Warm air from a small fan leaves a medical cart's cabinet through two round holes high in its rear face. Each hole needs a cover that lets air out and keeps fingers out of the electrics.

Take the hole's centre on the outer face as datum. The hole is 32 mm across and passes two plastic layers, 6.5 mm together. The hole runs straight fore and aft, but the face is slightly curved and slants across it: 21 mm from the centre it lies 1.4 mm higher on the side of the neighbouring hole and 2.6 mm lower on the other. The neighbouring hole's centre is 54 mm away, so stay within 50 mm diameter. The cover must hide the hole's cut edge and survive wiping. There is no load but a prodding finger. Quantity is 600 a year.

Everything here is round, and 600 a year is few for a mould, so I turn it from ABS V0 bar and drill it. It cements to ABS covers without a fastener.

A 31.2 mm spigot, 9 mm long, centres the grille in the 32 mm hole and gives the cement a long face. A 42 mm flange, 3 mm thick, laps the cut edge by over 4 mm all round. Its outer corner is bevelled so that a cloth doesn't catch.

The flange's back is flat, though, and the face isn't. Set square to the hole, a flange rests on the high side and stands 1.4 + 2.6 = 4 mm off on the low one, where the cut edge shows and a cloth catches. So each grille leans with the face, 5° away from its neighbour. Over the 6.5 mm of plastic that takes 6.5 × tan 5° = 0.6 mm of the hole's width. A 31.8 mm spigot would jam; 31.2 mm leaves 0.2 mm of play. The flange is pressed down on the face while the cement sets. That leaves a gap of under 1 mm beneath it and round the spigot, which thickened ABS cement fills.

The front is sunk 3 mm over a diameter of 28 mm. Seven 6 mm holes open in that floor, one in the middle and six on a radius of 8.5 mm, with 2.5 mm of plastic between neighbours. They give 7 × 28.3 = 198 mm² of air passage, and at 9 mm length they stop a finger.

The part in CadQuery (millimetres):

```python
"""Vent grille."""

import math
import cadquery as cq


def sin(a):
    return math.sin(math.radians(a))


def cos(a):
    return math.cos(math.radians(a))


def ring(radius, count, start=0):
    """Points on a pitch circle."""
    return [(radius * cos(start + 360 * k / count), radius * sin(start + 360 * k / count)) for k in range(count)]


def turned(profile):
    """A body of revolution about z, from corners (diameter, z)."""
    return (
        cq.Workplane("XZ")
        .polyline([(d / 2, z) for d, z in profile])
        .close()
        .revolve(360, (0, 0), (0, 1))
    )


VENT_HOLE = 32
VENT_D = 42
# the spigot is slim enough to lean 5 degrees in the hole, so that the flange lies on the slanting face
GRILLE_PROFILE = [(0, -9), (VENT_HOLE - 1.8, -9), (VENT_HOLE - 0.8, -8.5), (VENT_HOLE - 0.8, 0), (VENT_D, 0), (VENT_D, 1.5), (VENT_D - 3, 3), (0, 3)]
GRILLE_HOLES, GRILLE_DISH = [(0, 0), *ring(8.5, 6)], (28, 3)

grille = (
    turned(GRILLE_PROFILE)
    .faces(">Z")
    .workplane(origin=(0, 0, 3))
    .hole(*GRILLE_DISH)
    .pushPoints(GRILLE_HOLES)
    .hole(6)
)

result = grille
```
